Upper guard around a lift column, below the carriage's cover.

- Closes the left and rear sides only.
- Datum: the column's axis and the underside of the cover's floor sheet.
- The floor sheet has an opening whose edges run at x = -122 on the left and y = 122 at the rear. The guard is welded under that sheet, outside the opening.
- Its lower edge is welded to an L-shaped stiffening rim, 306 mm down. The rim covers x = -144 to -124 on the left, from y = -92, and y = 124 to 144 at the rear, up to x = 110.
- Inside, gussets and cables reach x = -118 and y = 80.
- No load beyond a knock or a leaning hand. Visible, and touched during service.
- 60 a year.

Two sides at a right angle need one sheet and one bend, so there is no corner seam to weld or dress.

5052 bends without cracking, welds to the rim and floor sheet, and takes the anodising that follows. It is 2 mm thick with a 3 mm inner radius. The rim stiffens the free lower edge, so the sheet itself can stay thin.

The outer faces stand at x = -140 and y = 140. That leaves 20 mm to the gussets, and sets the sheet's edge 4 mm in from the rim's outer edge, which gives a fillet weld a ledge. At the top it meets the floor sheet 16 mm outside the opening, on sound metal.

The legs are 232 and 250 mm long, ending flush with the rim. Cut edges are broken by 0.3 mm before folding, because hands reach in here.

CAD program (CadQuery, mm):

```python
"""Shroud, from the column's axis; z = 0 is its lower edge, 306 mm below the underside of the cover's floor sheet."""

import cadquery as cq

FRAME_Z = 1810
COVER_T = 2
SHROUD = [(-140, -92), (-140, 140), (110, 140)]
SHROUD_Z = 1502
EDGE_BREAK = 0.3  # on milled edges, and on the cut edges of pieces that are too large to tumble


def break_sheet_edges(part, thickness):
    """Chamfers a sheet's cut outline on both sides."""
    return (
        part.faces("<Z or >Z or >X or <Y")
        .edges()
        .filter(lambda edge: abs(edge.Length() - thickness) > 0.001)
        .chamfer(EDGE_BREAK)
    )


deburred = True

height = FRAME_Z - COVER_T - SHROUD_Z
(left, front), (_, back), (right, _) = SHROUD
inner_corner = (left + COVER_T, back - COVER_T)

part = (
    cq.Workplane("XY")
    .polyline(SHROUD + [(right, back - COVER_T), inner_corner, (left + COVER_T, front)])
    .close()
    .extrude(height)
    .edges("|Z and <X and >Y")
    .fillet(3 + COVER_T)
    .edges(cq.selectors.NearestToPointSelector((*inner_corner, height / 2)))
    .fillet(3)
)
if deburred:
    part = break_sheet_edges(part, COVER_T)

result = part
```
